- One flank of a built-in oven's casing; two per oven, 24,000 a year. Both flanks have the same interfaces.
- Datum: the middle of the casing's depth, and the cabinet floor. The flank is 436 mm deep and closes the casing up to 513 mm.
- It joins inner flanges with 3.5 mm tapping screws, heads 6.6 mm across, at points 206 mm before and behind the middle at heights 90, 366 and 478, and 100 mm before and behind it at heights 15, 448 and 504.
- Two screw heads, 6.6 mm across, stand proud of the flange 206 mm forward, at heights 467 and 489.
- An M4 hinge screw, 185 mm forward and 44.5 up, must be reached from outside.
- A moulded hand grip, 90 × 28 with 6 mm corners, sits in the middle at height 479. Its pocket reaches 28 mm in, its rim laps the sheet by 6 mm all round, and a 16 mm barb catches behind the middle of each of the window's long edges. Half of the 36 kg oven hangs on it.
- The oven slides in on this part's lower edge. The cabinet wall is 26 mm away.

With equal interfaces on both flanks, one panel can serve both if it is the same front to rear. So the holes that only the front needs are repeated at the back: 8 mm ones over the screw heads and a 10 mm one for the hinge screw's driver. One die then makes all 24,000.

The sheet is 0.6 mm galvanised steel, blanked and flanged. Four embossed fields, 150 mm square and 2 mm high, stiffen it and stay well clear of the cabinet wall.

The lower edge turns inward by 20 mm as a skid. The oven slides on a flat face instead of a cut edge.

The grip's window is 90.3 × 28.3 mm. Lifting puts 177 N on its 90 mm edge, only about 3 MPa of pressure.

Bending is the danger. The fingers pull about 14 mm behind the sheet, and these 2.5 N·m tip the grip. If it were only clipped in, that would drag the window's top edge outward with 73 N, over the 34 mm from there to the rim's lower edge. Above the window there is only a 20 mm strip, and the panel's own screws hold it 100 mm to either side of the middle. Even as a beam held rigidly at the window's ends it would see some 680 MPa, and this sheet yields near 250. So the panel would bulge and crease when the oven is lifted, and might let go of the grip.

The panel therefore has three more 4 mm holes at height 504: one in the middle and one 30 mm to either side. Through them the grip's rim is screwed into the top flange. The grip's designer is asked for a rim that reaches 17 mm above the pocket instead of 6, with three 4 mm holes to match. The top cover's designer is asked for three 2.8 mm pilot holes in its flange, on both flanks. Without both changes the panel's holes cure nothing. As the rim adds 2 mm, these screws are 9.5 mm long. Screws through the sheet alone would not do, as the short barb would still bend the sheet, and the flange with it.

The stiff rim then takes the tipping. Over the 45 mm from its lower edge to the screws, the 2.5 N·m become a pull of 55 N. This acts 9 mm below the flange's bend and spreads over some 78 mm of it, which gives about 110 MPa.

The model, in FreeCAD:

```python
"""Side panel, drawn as the right flank.

x = 0 is the oven's middle, and +x points outward. y = 0 is the cabinet's face, 248 mm in front of
the middle of the casing's depth, and +y points to the rear. z = 0 is the cabinet floor.
"""

import math

import FreeCAD as App
import Part
from FreeCAD import Vector

T_CASE = 0.6
T_LINER = 0.8
T_FRAME = 1
CLEAR = 4
BOTH = (1, -1)
HEIGHT = 544
PANEL_H = 88
POST_TOP = HEIGHT - PANEL_H
FRAME_X = 271
FRAME_Z0 = 5
FRAME_Z1 = 438
CASE_X, CASE_Y0, CASE_Y1, CASE_Z0, CASE_Z1 = FRAME_X + T_FRAME, 30, 466, 2, 513
CASE_Y, BASE_Z, DECK_Z = (CASE_Y0 + CASE_Y1) / 2, FRAME_Z0 + T_FRAME, FRAME_Z1 + T_LINER
SIDE_BOSS = (150, 150)
BOSS_GAP = 30
BOSS_Z = 230
BOSS_H = 2
BOSS_R = 20
SKID_W = 20
EAR_Z = 478
EAR_PITCH = 22
GRIP_L = 90
GRIP_W = 28
GRIP_Z = 479
FOOT_SCREW = (63, 44.5)


def side_row(z):
    return [(CASE_Y + s * 100, z) for s in BOTH]


# screw places as (y, z)
POST_SCREWS = [(CASE_Y0 + 12, z) for z in (90, POST_TOP - 90)]
EAR_SCREWS = [(CASE_Y0 + 12, EAR_Z)]
REAR_SCREWS = [(CASE_Y1 - 12, z) for z in (90, POST_TOP - 90, EAR_Z)]
BASE_SCREWS, DECK_SCREWS, COVER_SCREWS = side_row(BASE_Z + 9), side_row(DECK_Z + 9), side_row(CASE_Z1 - 9)
SIDE_SCREWS = POST_SCREWS + EAR_SCREWS + REAR_SCREWS + BASE_SCREWS + DECK_SCREWS + COVER_SCREWS
GRIP_SCREWS = [(CASE_Y + n * 30, CASE_Z1 - 9) for n in (-1, 0, 1)]  # hold the grip's rim to the top flange


def holes(places, d, depth=3):
    """Cutters for round holes through the panel."""
    return [
        Part.makeCylinder(d / 2, 2 * depth, Vector(CASE_X - depth, y, z), Vector(1, 0, 0))
        for y, z in places
    ]


def rounded_block(origin, depth, length, width, radius):
    """Block with rounded corners, centred on origin in y and z and rising from it along +x."""
    x, y, z = origin
    block = Part.makeBox(depth, length, width, Vector(x, y - length / 2, z - width / 2))
    corners = [e for e in block.Edges if abs(e.tangentAt(e.FirstParameter).x) > 0.9]
    return block.makeFillet(radius, corners)


def emboss(body, origin, size):
    """Raises four stiffening fields out of a casing panel."""
    # each field is rooted in the sheet, and its 45 degree flank starts at the sheet's outer face
    form = rounded_block(
        (-T_CASE, 0, 0), T_CASE + BOSS_H, size[0] + 2 * BOSS_H, size[1] + 2 * BOSS_H, BOSS_R + BOSS_H
    )
    top = max(form.Faces, key=lambda f: f.CenterOfMass.x)
    form = form.makeChamfer(BOSS_H, top.Edges)
    x, y, z = origin
    fields = [
        form.translated(Vector(x, y + i * (size[0] + BOSS_GAP) / 2, z + j * (size[1] + BOSS_GAP) / 2))
        for i in BOTH
        for j in BOTH
    ]
    raised = body.fuse(fields).removeSplitter()
    return raised.cut([field.translated(Vector(-T_CASE, 0, 0)) for field in fields])


panel = Part.makeBox(T_CASE, CASE_Y1 - CASE_Y0, CASE_Z1 - CASE_Z0, Vector(CASE_X, CASE_Y0, CASE_Z0))

# skid
outside = CASE_X + T_CASE
skid_y = CASE_Y0 + 24
bend = Vector(outside - 2 * T_CASE, skid_y, 2 * T_CASE)
diagonal = Vector(math.sqrt(0.5), 0, -math.sqrt(0.5))
p1 = Vector(CASE_X - SKID_W, skid_y, 0)
p2 = Vector(outside - 2 * T_CASE, skid_y, 0)
p3 = Vector(outside, skid_y, 2 * T_CASE)
p4 = Vector(outside, skid_y, 10)
p5 = Vector(CASE_X, skid_y, 10)
p6 = Vector(CASE_X, skid_y, 2 * T_CASE)
p7 = Vector(CASE_X - T_CASE, skid_y, T_CASE)
p8 = Vector(CASE_X - SKID_W, skid_y, T_CASE)
profile = [
    Part.LineSegment(p1, p2),
    Part.Arc(p2, bend + diagonal * (2 * T_CASE), p3),
    Part.LineSegment(p3, p4),
    Part.LineSegment(p4, p5),
    Part.LineSegment(p5, p6),
    Part.Arc(p6, bend + diagonal * T_CASE, p7),
    Part.LineSegment(p7, p8),
    Part.LineSegment(p8, p1),
]
skid = Part.Face(Part.Wire([c.toShape() for c in profile])).extrude(Vector(0, CASE_Y1 - CASE_Y0 - 48, 0))
panel = panel.fuse(skid).removeSplitter()

panel = emboss(panel, (CASE_X + T_CASE, CASE_Y, BOSS_Z), SIDE_BOSS)

grip = rounded_block((CASE_X - 4, CASE_Y, GRIP_Z), 8, GRIP_L + 0.3, GRIP_W + 0.3, 6)
panel = panel.cut(grip)

panel = panel.cut(holes(SIDE_SCREWS + GRIP_SCREWS, CLEAR))
# clear the two screw heads on the front flange; repeated at the back
panel = panel.cut(
    holes([(y, EAR_Z + z * EAR_PITCH / 2) for y in (CASE_Y0 + 12, CASE_Y1 - 12) for z in BOTH], 8)
)
# to reach the hinge foot's screw
panel = panel.cut(holes([(y, FOOT_SCREW[1]) for y in (FOOT_SCREW[0], 2 * CASE_Y - FOOT_SCREW[0])], 10))

result = panel.removeSplitter()
Part.show(result)
```
